Where the lead leaves a servo's case, water must stay out, a tug must not reach the solder joints, and the wires must not kink at the edge.

Datum: underside of the case and outer face of its end wall. The wall is 1.7 mm thick, with a notch 6.4 mm wide from z 0.9 up to the rim at z 4.6. A flat metal face closes the notch from above. An O-ring of 0.6 mm cord runs along the rim in a groove 0.75 wide and 0.46 deep, starting 0.45 mm in from the outer face, and it must cross the notch without a gap.

The lead is three joined wires, each 1.4 mm across at 1.4 mm pitch, centred at z 2.3. Its plug is already fitted, so the part goes on over the bare end. Inside, the circuit board begins 4.9 mm from the wall's outer face. Expect grease, mud and splash. 10,000 a year.

Nitrile stands the grease and is soft enough to seal on moulded edges. The part is rubber moulded over a side core shaped like the lead.

The block in the notch is 6.8 x 4.1 mm in a space of 6.4 x 3.7 mm, so it is squeezed from the sides and from above. A flange on each side of the wall, 8.2 mm wide and 0.8 mm thick, stops it moving in or out. The O-ring's groove continues across the block's top.

Three 1.25 mm bores, joined by a 0.5 mm slit, follow the wires and their webs. Each bore is 0.15 mm smaller than its wire, which both seals and grips.

Outside, a sleeve reaches 6.5 mm from the wall and spreads the bend. Four small ribs surround it. Its end has a funnel 0.6 mm deep, because the bare wires enter there.

CAD program (OpenSCAD, mm):

```openscad
// Lead grommet. Origin: the middle of the case's underside; the end wall's outer face is at x = -19.5, and the sleeve points towards -x. The block is squeezed into the base's notch, and the ribbed sleeve guards the lead.

$fn = 96;

CASE_L = 39;
CASE_R = 0.8;
SEAL_WALL = 1.7;
Z_SINK = 4.6;
SCREW_X = 16.95;
SCREW_Y = 7.45;
SEAL_DEPTH = 0.46;
SEAL_WIDTH = 0.75;
SEAL_R = 1.35;  // a case seal is stretched 4% round its groove's inner wall, which passes the screws at this radius
LEAD_IN = 0.3;
BASE_FLOOR = 0.9;
BASE_CHAMFER = 0.4;
WIRE_D = 1.4;
Z_LEAD = 2.3;
GROMMET_L = 6.5;
GROMMET_W = 5.9;
GROMMET_H = 2.8;
GROMMET_RIBS = [2.0, 2.9, 3.8, 6.2];
GROMMET_RIB_W = 0.5;
GROMMET_RIB_H = 0.2;
NOTCH_W = 6.4;
FLANGE_W = 8.2;
FLANGE_T = 0.8;
// it is larger than its notch and smaller than the lead, which it seals and grips
GROMMET_SQUEEZE = 0.4;
GROMMET_BORE = 1.25;
GROMMET_SLIT = 0.5;

x_face = -CASE_L / 2;
eps = 0.01;

module seal_groove() {
    difference() {
        offset(r = SEAL_R + SEAL_WIDTH) square(2 * [SCREW_X, SCREW_Y], center = true);
        offset(r = SEAL_R) square(2 * [SCREW_X, SCREW_Y], center = true);
    }
}

// Stands a profile across the lead, with its z along +x.
module across(x) {
    translate([x, 0, Z_LEAD]) rotate([90, 0, 90]) children();
}

module slot(w, h) {
    hull()
        for (side = [-1, 1])
            translate([side * (w - h) / 2, 0]) circle(d = h);
}

// It follows the three wires and the webs between them.
module lead_passage() {
    for (i = [-1:1])
        translate([i * WIRE_D, 0]) circle(d = GROMMET_BORE);
    square([2 * WIRE_D, GROMMET_SLIT], center = true);
}

// The funnel in the sleeve's end, where the bare end of the lead goes in.
module lead_mouth() {
    depth = 2 * LEAD_IN;
    r = GROMMET_BORE / 2 + LEAD_IN;
    across(x_face - GROMMET_L)
        hull()
            for (side = [-1, 1])
                translate([side * WIRE_D, 0, -eps])
                    cylinder(h = depth + eps, r1 = r + eps * tan(30), r2 = r - depth * tan(30));
}

difference() {
    union() {
        translate([x_face, -(NOTCH_W + GROMMET_SQUEEZE) / 2, BASE_FLOOR])
            cube([SEAL_WALL, NOTCH_W + GROMMET_SQUEEZE, Z_SINK + GROMMET_SQUEEZE - BASE_FLOOR]);
        translate([x_face + SEAL_WALL, -FLANGE_W / 2, BASE_FLOOR])
            cube([FLANGE_T, FLANGE_W, Z_SINK - SEAL_DEPTH - BASE_FLOOR]);
        across(x_face)
            translate([0, 0, -FLANGE_T])
                linear_extrude(FLANGE_T)
                    offset(r = CASE_R)
                        square([FLANGE_W - 2 * CASE_R, 2 * (Z_LEAD - BASE_CHAMFER - CASE_R)], center = true);
        across(x_face)
            translate([0, 0, -GROMMET_L])
                linear_extrude(GROMMET_L)
                    slot(GROMMET_W, GROMMET_H);
        for (x = GROMMET_RIBS)
            across(x_face - x)
                linear_extrude(GROMMET_RIB_W, center = true)
                    slot(GROMMET_W + 2 * GROMMET_RIB_H, GROMMET_H + 2 * GROMMET_RIB_H);
    }
    across(x_face)
        linear_extrude(2 * (GROMMET_L + 1), center = true)
            lead_passage();
    lead_mouth();
    translate([0, 0, Z_SINK - SEAL_DEPTH])
        linear_extrude(SEAL_DEPTH + GROMMET_SQUEEZE + eps)
            seal_groove();
}
```
